- Lowest wheel of a pipette's volume counter. It turns with the volume screw, 1 µL a turn, must be readable to 0.05 µL, and moves the next wheel on once a turn.
- Datum: the wheel's lower face, running on the chassis floor. The next wheel starts at z = 6.9.
- Screw: 8 mm across with two flats 7 mm apart. It slides 10.5 mm through the wheel as it turns.
- Carry pinion: axis 8.4 mm from the screw's, module 0.6, 20 degree pressure angle, eight teeth, 5.9 mm over the tips. Every second tooth starts at z = 4.7, the others at z = 5.9. It must turn a quarter at each carry and stand still otherwise.
- The pinion's 1.5 mm pin runs down past the wheel to the chassis.
- The user reads the rim from the side opposite the pinion, through a window 6 mm wide that shows the drum's full height. The window's index mark reaches up to z = 0.9.
- No lubricant; autoclaved at 121 °C.
- Quantity: 5,000 a year.

One moulding does three jobs, stacked along the axis.

The drum, 14.8 mm across, carries the scale. Fifty ticks make each one 0.02 µL, spaced π × 14.8 / 50 = 0.93 mm; their figures must still be printed. A larger drum would soon touch the pinion's pin, which it clears by 0.25 mm. The ticks run out at the lower face, so they draw straight from the mould.

Above the drum, a 12.8 mm disc lies against two of the pinion's long teeth and keeps it from turning. One 18 degree notch frees it. There, two teeth move the pinion by two of its eight, a quarter turn.

The bore has two flats, so the screw can slide through while turning the wheel. With draft they are at least 7.16 mm apart on the screw's 7 mm. That allows 2.4 degrees either way, or 0.007 µL.

PVDF runs dry on the screw and the pinion and withstands 121 °C.

The model, in FreeCAD:

```python
"""Tenths wheel."""

import FreeCAD as App
import Part
from FreeCAD import Vector
from math import acos, cos, pi, radians, sin, tan

DRAFT = 0.6
PLAY = 0.2  # running fits of mouldings
SPINDLE_D = 8
SPINDLE_FLATS = 7
MODULE = 0.6
WHEEL_TEETH = 20
BACKLASH = 0.08
DRUM_D = 14.8
DISC_D = 12.8
HUB_D = 10.5
WHEEL_PITCH = 6.9
DRUM_TOP = 4.6
DISC_T = 1.1
END_PLAY = 0.1
TICKS = 50

ORIGIN = Vector(0, 0, 0)
Z = Vector(0, 0, 1)


def peg(d, z0, z1, taper):
    """A round of diameter d at z0, which narrows toward z1 by its taper."""
    height = z1 - z0
    return Part.makeCone(d / 2, d / 2 - height * tan(radians(taper)), height, Vector(0, 0, z0))


def flatted(d, across, height, taper):
    """A round with two flats, which narrows upward by its taper."""
    x, y = (d + 1) / 2, across / 2
    top_y = y - height * tan(radians(taper))
    outline = Part.makePolygon([
        Vector(-x, -y, 0),
        Vector(-x, y, 0),
        Vector(-x, top_y, height),
        Vector(-x, -top_y, height),
        Vector(-x, -y, 0),
    ])
    flats = Part.Face(outline).extrude(Vector(2 * x, 0, 0))
    # the cone's seam is turned to where the flats remove it
    return peg(d, 0, height, taper).rotated(ORIGIN, Z, 90).common(flats)


def teeth(count, tip_d, hub_d, angles, z0, z1):
    """A hub with involute teeth of a wheel of that count, at the given angles."""
    pitch_r, pressure = MODULE * count / 2, radians(20)
    base_r = pitch_r * cos(pressure)
    involute = lambda r: tan(acos(base_r / r)) - acos(base_r / r)
    half = lambda r: (pi * MODULE / 2 - BACKLASH) / 2 / pitch_r + involute(pitch_r) - involute(max(r, base_r))
    radii = (hub_d / 2 - 0.2, base_r, (base_r + tip_d / 2) / 2, tip_d / 2)
    upper = [Vector(r * cos(half(r)), r * sin(half(r)), z0) for r in radii]
    lower = [Vector(p.x, -p.y, z0) for p in upper]
    outline = Part.Wire([
        Part.makeLine(upper[1], upper[0]),
        Part.makeLine(upper[0], lower[0]),
        Part.makeLine(lower[0], lower[1]),
        Part.Arc(lower[1], lower[2], lower[3]).toShape(),
        Part.makeLine(lower[3], upper[3]),
        Part.Arc(upper[3], upper[2], upper[1]).toShape(),
    ])
    tooth = Part.Face(outline).extrude(Vector(0, 0, z1 - z0))
    # the hub's seam lies under the first tooth
    hub = Part.makeCylinder(hub_d / 2, z1 - z0, Vector(0, 0, z0)).rotated(ORIGIN, Z, angles[0])
    return hub.fuse([tooth.rotated(ORIGIN, Z, a) for a in angles]).removeSplitter()


def counter_wheel(drum_at):
    """Drum, locking disc with one notch, and the two teeth that carry."""
    step = 360 / WHEEL_TEETH
    drum = peg(DRUM_D, drum_at, DRUM_TOP, DRAFT)
    disc = Part.makeCylinder(DISC_D / 2, DISC_T, Vector(0, 0, DRUM_TOP), Z, 360 - step)
    disc = disc.rotated(ORIGIN, Z, 1.5 * step)
    carry = teeth(WHEEL_TEETH, DISC_D, HUB_D, (0.5 * step, 1.5 * step), DRUM_TOP, WHEEL_PITCH - END_PLAY)
    return drum.fuse([disc, carry]).removeSplitter()


wheel = counter_wheel(0)

tick = Part.makeBox(0.4, 0.3, 2.4, Vector(DRUM_D / 2 - 0.2, -0.15, -1.2))
wheel = wheel.cut([tick.rotated(ORIGIN, Z, i * 360 / TICKS) for i in range(TICKS)])

wheel = wheel.cut(flatted(SPINDLE_D + 2 * PLAY, SPINDLE_FLATS + 0.3, WHEEL_PITCH, DRAFT))

result = wheel.removeSplitter()
Part.show(result)
```
